Grinding dust settles on the 10 mm guide shafts of a floor-standing plasma cutter, and each shaft must be swept ahead of the carriage's rollers at up to 100 mm/s. The wiper lies against a flat face square to the shaft, which has one M4 thread 23 mm to the side of the shaft's axis and level with it. The shaft is held from its far side by lips that reach 2 mm past its axis toward the wiper, and a rubber buffer passes 14 mm below the axis; 1,200 wipers a year are needed.

Felt holds a little oil, gives way to the shaft and doesn't scratch it. It is also cheap enough to replace when it is full of dust. A flat piece 5 mm thick can be cut whole on a steel-rule die.

The piece is 29 x 18, which leaves 5 mm above the buffer. Its end stops 0.5 mm short of the lips, so that it rubs on the shaft only. The notch there is an arc of 4.5 mm radius about the shaft's axis. The shaft's radius is 5, so the felt is pressed by 0.5 mm.

A 5 mm hole takes the M4 screw with some play, and the wiper can be pushed up to the shaft before the screw is tightened.

The part in build123d (millimetres):

```python
"""Rail wiper. About its screw; the notch presses on the shaft"""

from build123d import *

RAIL_W = 340
BEAM_W = 40
RUNG_L = RAIL_W - 2 * BEAM_W
SHAFT_D = 10
SHAFT_SUNK = 2
CARRIER_OUT = 10
RAIL_GAUGE = RUNG_L - 2 * CARRIER_OUT
RAIL_FELT_T = 5
FELT_SCREW_X = 97
FELT_PRESS = 0.5
CUT = Mode.SUBTRACT

reach = RAIL_GAUGE / 2 - FELT_SCREW_X
with BuildPart() as felt:
    with BuildSketch():
        with Locations((reach - SHAFT_SUNK - 0.5, 0)):
            RectangleRounded(reach + 6, 18, 1, align=(Align.MAX, Align.CENTER))
        Circle(2.5, mode=CUT)
        with Locations((reach, 0)):
            Circle(SHAFT_D / 2 - FELT_PRESS, mode=CUT)
    extrude(amount=RAIL_FELT_T)

result = felt.part
```
